In the 500:1 spur train of a stove's auger drive, this gear takes the second mesh and passes it to the third, at 47 rpm and either way. It turns on a fixed, hardened 3 mm pin between two case bosses 8.2 mm apart, with a 0.2 mm shim at each. Measured back from the front boss, the driving pinion spans 0.05 to 8.35 mm; it has 12 teeth of module 0.6, shifted by +0.3, at 15.6 mm centres. The driven wheel lies at 4.35 to 7.75 mm and has 43 teeth of module 0.7, shifted by -0.3, at 19.25 mm centres. If the auger jams, the motor's estimated 128 Nmm becomes at most 1,350 Nmm here. The case is greased once and never again, and the maker needs 60,000 gears a year.

The two centre distances fix the teeth: 40 on the wheel and 12 on the pinion. The driven wheel's rim passes within 4 mm of this gear's axis, so it overlaps the 40-tooth wheel in plan. With that wheel 3 mm wide, 1 mm stays free between the two. A hob could not run out in that space, so wheel and pinion are pressed and sintered as one piece, with pinion teeth formed right up to the wheel's face.

In a jam the pinion's teeth carry 1,350/4.2 = 321 N on 3.4 mm of face. With a form factor of 0.4 the root stress is 321/(3.4 x 0.7 x 0.4) = 338 MPa, which calls for hardened steel. The pinion is shifted by +0.3 to thicken its roots.

The bore is 3.05 mm and runs the full 7.5 mm length, and oil held in the pores feeds it. About 2 mm of metal remains under the pinion's roots. Each end has 0.15 mm of float.

The part in CadQuery (millimetres):

```python
"""Second gear. Z runs back from the wheel's front face, which lies 0.35 mm behind the front boss."""

from math import acos, atan2, cos, degrees, pi, radians, sin, tan
import cadquery as cq


def polar(r, angle):
    return r * cos(radians(angle)), r * sin(radians(angle))


MESHES = [(0.6, 12, 38), (0.6, 12, 40), (0.7, 12, 43), (0.8, 13, 54), (1.5, 11, 35)]
PRESSURE_ANGLE, SHIFT = 20, 0.3
BACKLASH = 0.06
GEARS = {1: (3, 6, 19.3, 5), 2: (3, 6.3, 13.8, 3), 3: (4, 3.8, 13.7, 3.4), 4: (6, 3.8, 19.3, 5.8)}
PIN_PLAY = 0.05


def involute(module, teeth, shift=0, thin=0):
    """A spur gear's outline with a tooth on +X; thin is taken off each tooth's thickness."""
    alpha, pitch = radians(PRESSURE_ANGLE), module * teeth / 2
    base, tip, root = pitch * cos(alpha), pitch + module * (1 + shift), pitch - module * (1.25 - shift)

    def flank(r, side, turn=0):
        a = acos(min(1, base / r))
        half = (pi / 2 + 2 * shift * tan(alpha) - thin / module) / teeth + tan(alpha) - alpha - tan(a) + a
        return polar(r, turn + side * degrees(half))

    foot = root
    for _ in range(8):  # the root is one full radius, tangent to both flanks at their feet
        x, y = flank(foot, 1)
        gap = pi / teeth - atan2(y, x)
        lean = gap + acos(min(1, base / foot))
        foot = (root + foot * sin(gap) * (1 - sin(lean)) / cos(lean)) / cos(gap)
    start = max(base, foot)
    radii = [start + (tip - start) * (k / 4) ** 1.5 for k in range(5)]

    outline = cq.Workplane("XY").moveTo(*flank(foot, -1))
    for k in range(teeth):
        turn = 360 * k / teeth
        if start > foot:
            outline = outline.lineTo(*flank(start, -1, turn))
        outline = (
            outline.spline([flank(r, -1, turn) for r in radii[1:]], includeCurrent=True)
            .threePointArc(polar(tip, turn), flank(tip, 1, turn))
            .spline([flank(r, 1, turn) for r in radii[-2::-1]], includeCurrent=True)
        )
        if start > foot:
            outline = outline.lineTo(*flank(foot, 1, turn))
        outline = outline.threePointArc(
            polar(root, turn + 180 / teeth), flank(foot, -1, 360 * ((k + 1) % teeth) / teeth)
        )
    return outline.close()


def pinion_outline(mesh):
    module, teeth, _ = MESHES[mesh]
    return involute(module, teeth, SHIFT, BACKLASH * module)


def wheel_outline(mesh):
    module, _, teeth = MESHES[mesh]
    return involute(module, teeth, -SHIFT, BACKLASH * module)


n = 2

d, front, rear, wide = GEARS[n]
result = (
    wheel_outline(n - 1)
    .extrude(wide)
    .union(pinion_outline(n).extrude(rear - front))
    .faces("<Z")
    .workplane()
    .hole(d + PIN_PLAY)
)
```
